Please design the fixed tube that takes three cable trunks (10, 11 and 13 mm) up through the swing reducer of a welding robot. It also centres the reducer's cup and carries a bearing.

Heights are from the machined face that is sunk 19 mm into the top of the iron base:
- The base has a 34 mm H7 bore, 14 mm deep, open below, with a 0.5 mm lead-in at the face.
- The reducer's cup sits on the face. It is 11 mm thick, with a 36 mm bore.
- A ball bearing's inner ring, 35 mm bore and 7 mm wide, sits at 22 to 29 mm. Belt pull loads it with about 200 N.
- A hollow shaft with a 36 mm bore turns round the tube from 32 to 138 mm, at 1,600 rpm.
- A plastic liner, 31 mm outside and 25 mm long, pushes into each end.

The trunks must leave above the shaft. Grease surrounds the lower half. We build 300 a year.

The cables need all the bore they can get, and the shaft leaves 36 mm outside. I take C45 drawn tube, bored to the liners' 31 mm and turned outside; the fit in the base, the cup's pilot and the bearing journal are ground.

From below, the outside steps like this:
- 34.05 mm over 15 mm, a press fit in the base.
- 35.98 mm, the cup's pilot. Its step of about 1 mm sets the height; the outer 0.5 mm of it rests on the base's face, outside the bore's lead-in.
- 35 mm over 10 mm for the bearing ring.
- 34.6 mm up to the top, which leaves 0.7 mm all round inside the turning shaft.

The thinnest wall above the base is 1.8 mm. The bearing load acts 25.5 mm above the face: 200 N x 25.5 mm is only 5 N m. The tube ends 141 mm above the face, 3 mm over the shaft, so the cables never touch a turning edge.

CAD program (build123d, mm):

```python
"""Cable tube. Z runs up from the floor; the face from which the brief measures is at Z = 202 (CUP_Z)."""

from math import acos, radians, sin, tan
from build123d import *

EDGE = 0.5                  # lead-in on turned edges
PRESS = 0.05                # interference of a ground shaft in a bored hole
SLIP = 0.04                 # play of a pilot, taken off the spigot; the cup's pilot has half of it
PITCH = {3: 0.5, 4: 0.7, 5: 0.8, 6: 1.0, 8: 1.25, 10: 1.5, 12: 1.75}


def outline(shape):
    """A face from a diameter, (outer, inner) diameters, or corners (x, y[, radius]); (x, y, "arc") lies on an arc between its neighbours."""
    if isinstance(shape, (int, float)):
        return Face(Wire.make_circle(shape / 2))
    if isinstance(shape, tuple):
        return Face(Wire.make_circle(shape[0] / 2), [Wire.make_circle(shape[1] / 2)])
    points = []
    for k, (x, y, *more) in enumerate(shape):
        here = Vector(x, y)
        if not more or not more[0] or more[0] == "arc":
            points.append((here, bool(more) and more[0] == "arc"))
            continue
        a, b = ((Vector(*shape[j % len(shape)][:2]) - here).normalized() for j in (k - 1, k + 1))
        half = acos(a.dot(b)) / 2
        leg, rise = more[0] / tan(half), more[0] / sin(half) - more[0]
        points += [(here + a * leg, False), (here + (a + b).normalized() * rise, True), (here + b * leg, False)]
    edges = []
    for k, (here, on_arc) in enumerate(points):
        after, next_on_arc = points[(k + 1) % len(points)]
        if on_arc:
            edges.append(Edge.make_three_point_arc(points[k - 1][0], here, after))
        elif not next_on_arc and (after - here).length > 1e-6:
            edges.append(Edge.make_line(here, after))
    face = Face(Wire(edges))
    return face if face.normal_at().Z > 0 else -face


def prism(plane, shape, height):
    """The outline on that plane, raised along its normal."""
    return Solid.extrude(plane * outline(shape), plane.z_dir * height)


def revolved(profile, angle=360):
    """Corners (radius, z) turned about Z."""
    return Solid.revolve(Plane.XZ * outline(profile), angle, Axis.Z)


def turned(outside, inside=()):
    """The half section of a turned piece from its steps (diameter, from, to), with a lead-in on each outer corner whose two sides are both longer than 2.2 EDGE."""
    def flank(steps):
        return list(dict.fromkeys((d / 2, z) for d, z0, z1 in steps for z in (z0, z1)))
    bottom, top = outside[0][1], outside[-1][2]
    bore = flank(inside)
    if not inside or inside[0][1] > bottom:
        bore = [(0, bottom), *([(0, inside[0][1])] if inside else []), *bore]
    if not inside or inside[-1][2] < top:
        bore = [*bore, *([(0, inside[-1][2])] if inside else []), (0, top)]
    loop, profile = [*flank(outside), *bore[::-1]], []
    for k, (r, z) in enumerate(loop):
        a, b = Vector(r, z) - Vector(*loop[k - 1]), Vector(*loop[(k + 1) % len(loop)]) - Vector(r, z)
        if r and min(a.length, b.length) > 2.2 * EDGE and a.normalized().cross(b.normalized()).Z > 0.99:
            profile += [tuple(Vector(r, z) + step.normalized() * EDGE)[:2] for step in (-a, b)]
        else:
            profile.append((r, z))
    return profile


def pilot_depth(cut):
    """How deep the full diameter is drilled under a blind thread or reamed hole."""
    return cut.depth + (2 * PITCH[cut.size] if cut.kind == "tap" else 1)


def cutter(cut):
    """The metal that a feature takes away."""
    if cut.kind in ("pocket", "counterbore", "groove"):
        return prism(cut.plane, cut.size, -cut.depth)
    r, deep = cut.size / 2, cut.depth
    if cut.kind == "sink":
        profile = [(0, 0), (r, 0), (0, -r)]
    elif cut.kind == "seat":
        profile = [(0, 0), (r + EDGE, 0), (r, -EDGE), (r, -deep), (0, -deep)]
    elif cut.through:
        profile = [(0, 0), (r, 0), (r, -deep), (0, -deep)]
    elif cut.kind == "drill":
        profile = [(0, 0), (r, 0), (r, -deep), (0, -deep - r * tan(radians(31)))]
    else:
        core, floor = r - (PITCH[cut.size] / 2 if cut.kind == "tap" else 0.1), -pilot_depth(cut)
        profile = [(0, 0), (r, 0), (r, -deep), (core, -deep), (core, floor), (0, floor - core * tan(radians(20)))]
    return revolved(profile).moved(Location(cut.plane))


def machine(features):
    """Takes the features off the part that is being built: faces and pockets, then seats, then holes."""
    for kinds in (("pocket",), ("seat",), ("drill", "tap", "ream"), ("counterbore", "sink", "groove")):
        if tools := [cutter(c) for c in features if c.kind in kinds]:
            add(tools, mode=Mode.SUBTRACT)


CUP_Z = 202
CUP_BORE = 36
TUBE_BORE = 31
TUBE_SEAT = 34
TUBE_FOOT = 187
TUBE_TOP = 343
BELL_Z = 224
CABLE_TUBE = turned([(TUBE_SEAT + PRESS, TUBE_FOOT, CUP_Z), (CUP_BORE - SLIP / 2, CUP_Z, BELL_Z - 1), (35, BELL_Z - 1, BELL_Z + 9), (34.6, BELL_Z + 9, TUBE_TOP)], [(TUBE_BORE, TUBE_FOOT, TUBE_TOP)])
profile = CABLE_TUBE
features = ()

with BuildPart() as piece:
    with BuildSketch(Plane.XZ):
        add(outline(profile))
    revolve(axis=Axis.Z)
    machine(features)

result = piece.part
```
